Connects the crank pin of a prosthetic hand's spring drum to a pin in the thumb's tail, so that the spring closes the hand.

Datum: the crank pin's centre, with x toward the thumb's pin, hand shut.

- The thumb's pin is 17.0 mm away. Both pins are 3.94 mm in diameter and turn in greased bronze bushes, 6.03 mm outside, which this part holds.
- The gap along the pins is 2.1 mm.
- The drum's fixed axle, 5.94 mm in diameter, passes through the same plane at (7.3, −3.4). It moves away as the hand opens. Keep 0.5 mm clear.
- On the other side, 9 mm is free beside the axle. At full opening, the link from the thumb to the fingers, which lies in the same plane, comes within 5.3 mm of the centre of the thumb's pin.
- The pull is highest, 250 N, when the hand grips something at full opening.
- Sweat and dust may get in.
- 600 a year, without press tools.

The axle decides the shape. It leaves only 0.4 mm between its surface and the line through the pins, so a straight bar would run into it. The link therefore bows round the axle, with a hollow of 3.6 mm radius on that side. The nearest metal is 0.8 mm from the axle.

A bowed link also bends under a pull. Its waist is 5.8 mm wide, and its middle lies 3.6 mm off the pin line. 250 N gives 23 MPa of tension. Bending would give 85 MPa in a straight bar, but the tight hollow raises that 1.43 times at its edge, to 121 MPa, which makes about 144 MPa in all. In 42CrMo4 that leaves a reserve for jerks.

The link is laser-cut from 1.9 mm sheet, which leaves 0.1 mm of play to each side in the gap. The eyes are reamed to 6 mm so that the bushes press in, and have a 4.2 mm outer radius, which leaves 1.2 mm of wall, and 1.1 mm of air to the fingers' link at full opening. The surface is blackened and relies on grease against rust.

The part in build123d (millimetres):

```python
"""Drive link."""

import math
from build123d import *

STRIP = 1.9
AXLE = (0, 39.5)
THUMB_PIVOT = (-25.5, 30)
CRANK_R, CRANK_ANGLE = 8, -120  # gains leverage as the spring unwinds, which keeps the pinch at 20 to 28 N before friction; it doesn't lock
DRIVE_PIN = (23, -20)
LINK_EYE_D = 6
LINK_END_R = 4.2


def polar(radius, angle):
    return radius * math.cos(math.radians(angle)), radius * math.sin(math.radians(angle))


def plus(*points):
    return tuple(map(sum, zip(*points)))


def heading(a, b):
    return math.degrees(math.atan2(b[1] - a[1], b[0] - a[0]))


THUMB_AT = plus(AXLE, THUMB_PIVOT)
CRANK_AT, DRIVE_AT = plus(AXLE, polar(CRANK_R, CRANK_ANGLE)), plus(THUMB_AT, DRIVE_PIN)
DRIVE_L = math.dist(CRANK_AT, DRIVE_AT)
DRIVE_OUTLINE = [(0, 0, LINK_END_R), (7.3, -2.9, -3.6), (DRIVE_L, 0, LINK_END_R), (8, -9, 15.5)]  # hollowed round the axle


def belt(circles):
    """The face inside arcs of these circles and the tangents between them."""
    ways = [heading(a, b) - 90 + math.degrees(math.asin((a[2] - b[2]) / math.dist(a[:2], b[:2]))) for a, b in zip(circles, circles[1:] + circles[:1])]
    on = lambda circle, way: plus(circle[:2], polar(circle[2], way))
    edges = []
    for k, circle in enumerate(circles):
        sweep = (ways[k] - ways[k - 1]) % 360 - 360 * (circle[2] < 0)
        edges.append(Edge.make_line(on(circles[k - 1], ways[k - 1]), on(circle, ways[k - 1])))
        edges.append(Edge.make_three_point_arc(*(on(circle, ways[k - 1] + sweep * t) for t in (0, 0.5, 1))))
    return Face(Wire(edges))


DRIVE_HOLES = [((0, 0), LINK_EYE_D), ((DRIVE_L, 0), LINK_EYE_D)]
outline = DRIVE_OUTLINE
thickness = STRIP
holes = DRIVE_HOLES
edge = 0

with BuildPart() as piece:
    with BuildSketch():
        add(belt(outline))
        for at, d in holes:
            with Locations(at):
                Circle(d / 2, mode=Mode.SUBTRACT)
    extrude(amount=thickness)
    if edge:
        faces = piece.faces().sort_by(Axis.Z)
        chamfer(faces[0].edges() + faces[-1].edges(), edge)

result = piece.part
```
